- Lifts an air hose and a cable clear of a robot's forearm, on their way from elbow to tool.
- Datum: midway between two M6 threads, 34 mm apart along the forearm, in a flat pad 26 mm wide.
- The clamp for the two lines sits 87 mm forward, 132 mm above the pad and 30 mm to one side. It is 16 × 36 mm, held by one M5 screw and nut, and faces back over the pad.
- Allow 20 N of pull from the lines in any direction.
- It turns with the forearm; wash-down.
- 400 a year.

One bent sheet does this job, and at 400 a year laser and press brake need no tool of their own. 5052 bends without cracking and stands wash-down under paint.

The foot is 62 mm long with two 6.6 mm holes. Beside the pad the sheet turns up through one bend of 3 mm inside radius into a blade 46 mm wide. The blade leans forward at 54°, which puts the clamp's hole where the lines pass.

The sheet is 3.04 mm thick. The worst pull is square to the blade: 20 N at up to 148 mm is 3 N m, on a modulus of 46 × 3.04² / 6 = 71 mm³. That gives 42 MPa, a small part of the alloy's yield strength.

The blade runs on past the clamp and ends in an open notch 16 mm wide; two 5 mm holes lie lower down.

The part in CadQuery (millimetres):

```python
"""Hose bracket. x runs forward along the forearm from the elbow's axis: the datum midway between the two threads is at x = 355, y = 0, and the pad's face is z = 0."""

import math
import cadquery as cq

CLEAR = {3: 3.4, 4: 4.5, 5: 5.5, 6: 6.6, 8: 9.0, 10: 11.0, 16: 18.0}
BRACKET_SCREWS = (338, 372)
BRACKET_T, BRACKET_Y, BRACKET_W, BRACKET_L, BRACKET_RISE = 3.04, -30, 46, 190, 54


def polar(r, angle, centre=(0, 0)):
    return centre[0] + r * math.cos(math.radians(angle)), centre[1] + r * math.sin(math.radians(angle))


BRACKET_FOOT = (BRACKET_SCREWS[0] - 14, BRACKET_SCREWS[1] + 14, 12)  # from x, to x, to y
BRACKET_ROOT = (BRACKET_FOOT[0] + BRACKET_FOOT[1]) / 2, 4 * BRACKET_T


def on_blade(along, aside=0):
    return polar(aside, BRACKET_RISE + 90, polar(along, BRACKET_RISE, BRACKET_ROOT))


# corners (x, z) or (x, z, radius)
BLADE = [(BRACKET_FOOT[1], 2 * BRACKET_T), (BRACKET_FOOT[1], 5 * BRACKET_T), (*on_blade(BRACKET_L, -BRACKET_W / 2), 3), (*on_blade(BRACKET_L, -8), 2), (*on_blade(BRACKET_L - 18, -8), 6),
         (*on_blade(BRACKET_L - 18, 8), 6), (*on_blade(BRACKET_L, 8), 2), (*on_blade(BRACKET_L, BRACKET_W / 2), 3), (BRACKET_FOOT[0], 5 * BRACKET_T), (BRACKET_FOOT[0], 2 * BRACKET_T)]
BLADE_CLAMP, BLADE_HOLES = on_blade(BRACKET_L - 42), [on_blade(s, 10) for s in (50, 85)]

t, (start, end, toe) = BRACKET_T, BRACKET_FOOT
bend = (BRACKET_Y + t, 2 * t)  # centre of the bend, y and z

foot = (
    cq.Workplane("YZ", origin=(start, 0, 0))
    .moveTo(BRACKET_Y + t, t)
    .lineTo(toe, t)
    .lineTo(toe, 0)
    .lineTo(BRACKET_Y + t, 0)
    .threePointArc(polar(2 * t, 225, bend), (BRACKET_Y - t, 2 * t))
    .lineTo(BRACKET_Y, 2 * t)
    .threePointArc(polar(t, 225, bend), (BRACKET_Y + t, t))
    .close()
    .extrude(end - start)
    .faces("<Z").workplane(origin=(0, 0, 0))
)
foot = foot.cut(
    cq.Workplane("XY").pushPoints([(x, 0) for x in BRACKET_SCREWS]).circle(CLEAR[6] / 2).extrude(t)
)

blade_plane = cq.Workplane("XZ", origin=(0, BRACKET_Y, 0))
blade = blade_plane.polyline([c[:2] for c in BLADE]).close().extrude(t)
for c in BLADE:
    if len(c) > 2:
        corner = cq.selectors.NearestToPointSelector((c[0], BRACKET_Y - t / 2, c[1]))
        blade = blade.edges(corner).fillet(c[2])
blade = (
    blade
    .cut(cq.Workplane("XZ", origin=(0, BRACKET_Y, 0)).pushPoints(BLADE_HOLES).circle(5 / 2).extrude(t))
    .cut(cq.Workplane("XZ", origin=(0, BRACKET_Y, 0)).pushPoints([BLADE_CLAMP]).circle(CLEAR[5] / 2).extrude(t))
)

result = foot.union(blade)
```
